- Closes the far end of a linear stage's rail and carries the free end of its screw. Datum: middle of the rail's underside, z up, x to the right as seen from the motor at the rail's other end; the rail's end is the mounting face.
- Bearing: 26 mm outside, 8 mm wide, axis at x 0, z 32. It stands 0.5 mm out of the plate toward the rail and must slide as the screw grows. The screw's end reaches 10 mm past the mounting face.
- Rail: M4 threads at x ±37.5, z 5.5 and 23.5; 4 mm dowels at x ±37.5, z 14.5, 4 mm proud.
- Two rubber buffers at x ±22.5, z 32, with barbed stems 5 mm long for 6 mm holes. They pass on 2.08 kN together in a stall.
- Carriage: a grease nipple, 5 mm across, at x 16.5, z 40, comes up to 2 mm past the mounting face when the buffers give.
- Roof: rests at z 60 on M4 screws at x ±37, 6.5 mm from the mounting face. Its skirts are 84.6 mm apart inside.
- The machine bed, at z 0, must not be touched.
- 500 a year, indoors.

The bearing seat has to lie true to the dowels, so it is finished in one set-up with their hole and slot. Milling 6061 flat bar suits that, and 500 a year does not call for a casting.

- Outline: 84 mm wide, 0.3 mm inside each skirt, from z 0.5 to z 60.
- Thickness 13 mm: the 8 mm seat plus a 5 mm lip, bored 22 mm, which still covers the screw's end.
- Dowels: one enters a 4.02 mm hole, the other a slot 5 x 4.04 mm. The slot fixes the angle and leaves the dowels' distance free.
- Stall: each buffer passes on 1.04 kN, 15 mm inboard of the screws. Across the bore that bends the plate to about 17 N/mm².
- Screw heads sit in notches 5.5 mm deep, open to the sides, with 7.5 mm of metal under them.
- A pocket 7 mm wide and 5 mm deep takes the nipple. Only 1.8 mm of wall is left between it and the bearing seat, and 1.3 mm at the seat's chamfer.

The part in CadQuery (millimetres):

```python
"""End plate."""

import math
import cadquery as cq

AXIS_Z = 32
LEAD_IN = 0.5
HOLE_EDGE = 0.3
BED_GAP = 0.5  # only the rail's two pads touch the machine bed
THREAD = {2.5: (0.45, 2.05, 2.9), 3: (0.5, 2.5, 3.4), 4: (0.7, 3.3, 4.5), 5: (0.8, 4.2, 5.5), 6: (1, 5, 6.6)}
DRILL_PAST = 3  # pitches that a blind hole is drilled past its thread
END_SCREW_X = 37.5
END_SCREW_Z = (5.5, 23.5)
END_SCREWS = [(s * END_SCREW_X, z) for s in (1, -1) for z in END_SCREW_Z]
DOWEL_D = 4
DOWELS = [(s * END_SCREW_X, sum(END_SCREW_Z) / 2) for s in (1, -1)]
DOWEL_IN_PLATE = 5
DOWEL_SLIP = 0.02  # reamed; the dowels put the bearing seat on the screw's axis
DOWEL_SLOT_L, DOWEL_SLOT_W = 5, 4.04  # the right dowel enters a hole and the left one a slot, so their distance is free
CAP_SCREWS = [(s * 22.5, AXIS_Z) for s in (1, -1)]
GREASE_AT = (16.5, 40)
BEARING_W = 8
PLATE_T, PLATE_W = 13, 84
PLATE_BORE = 22
NOTCH_W, NOTCH_DEPTH = 8.5, 5.5
TAIL_OD = 26
NIPPLE_POCKET_D, NIPPLE_POCKET_DEPTH = 7, 5  # the grease nipple enters here when the buffers give
BUFFER_STEM_L = 5
BUFFER_HOLE_D = 6
BUFFERS = CAP_SCREWS  # in line with the screws in the carriage's end
COVER_SEAT_Z = 60
COVER_SCREW_X, COVER_THREAD = 37, 9


def drilled_depth(size, depth):
    return depth + DRILL_PAST * THREAD[size][0]


def dowel_slot(at):
    """Along x and into the face at y = 0, with a chamfered mouth."""
    slot = cq.Workplane("XZ").pushPoints([at]).slot2D(DOWEL_SLOT_L, DOWEL_SLOT_W).extrude(-DOWEL_IN_PLATE)
    mouth = (
        cq.Workplane("XZ")
        .pushPoints([at])
        .slot2D(DOWEL_SLOT_L + 2 * HOLE_EDGE, DOWEL_SLOT_W + 2 * HOLE_EDGE)
        .extrude(-HOLE_EDGE, taper=45)
    )
    return slot.union(mouth)


# the screw heads lie in notches that are open to the sides
notches = (
    cq.Workplane("XZ", origin=(0, PLATE_T, 0))
    .pushPoints([(x + math.copysign(NOTCH_W / 2, x), z) for x, z in END_SCREWS])
    .slot2D(2 * NOTCH_W, NOTCH_W)
    .extrude(NOTCH_DEPTH)
    .pushPoints([(s * (END_SCREW_X + NOTCH_W / 2), END_SCREW_Z[0] - NOTCH_W / 2) for s in (1, -1)])
    .rect(2 * NOTCH_W, NOTCH_W)
    .extrude(NOTCH_DEPTH)
)

plate = (
    cq.Workplane("XZ")
    .moveTo(0, (BED_GAP + COVER_SEAT_Z) / 2)
    .rect(PLATE_W, COVER_SEAT_Z - BED_GAP)
    .extrude(-PLATE_T)
    .cut(notches)
    .pushPoints([(0, AXIS_Z)])
    .hole(PLATE_BORE, PLATE_T)
    .pushPoints([(0, AXIS_Z)])
    .cskHole(TAIL_OD, TAIL_OD + 2 * LEAD_IN, 90, BEARING_W)  # H7 seat of a 6000 bearing, free to slide
    .pushPoints(END_SCREWS)
    .hole(THREAD[4][2], PLATE_T)
    .pushPoints(DOWELS[:1])
    .cskHole(DOWEL_D + DOWEL_SLIP, DOWEL_D + DOWEL_SLIP + 2 * HOLE_EDGE, 90, DOWEL_IN_PLATE)
    .cut(dowel_slot(DOWELS[1]))
    .pushPoints(BUFFERS)
    .cskHole(BUFFER_HOLE_D, BUFFER_HOLE_D + 2 * HOLE_EDGE, 90, BUFFER_STEM_L + 1)
    .pushPoints([GREASE_AT])
    .hole(NIPPLE_POCKET_D, NIPPLE_POCKET_DEPTH)
)

cover_screws = [(s * COVER_SCREW_X, 0) for s in (1, -1)]
result = (
    plate.copyWorkplane(cq.Workplane("XY", origin=(0, PLATE_T / 2, COVER_SEAT_Z)))
    .pushPoints(cover_screws)
    .hole(4, COVER_THREAD)
    .pushPoints(cover_screws)
    .hole(THREAD[4][1], drilled_depth(4, COVER_THREAD))
)
```
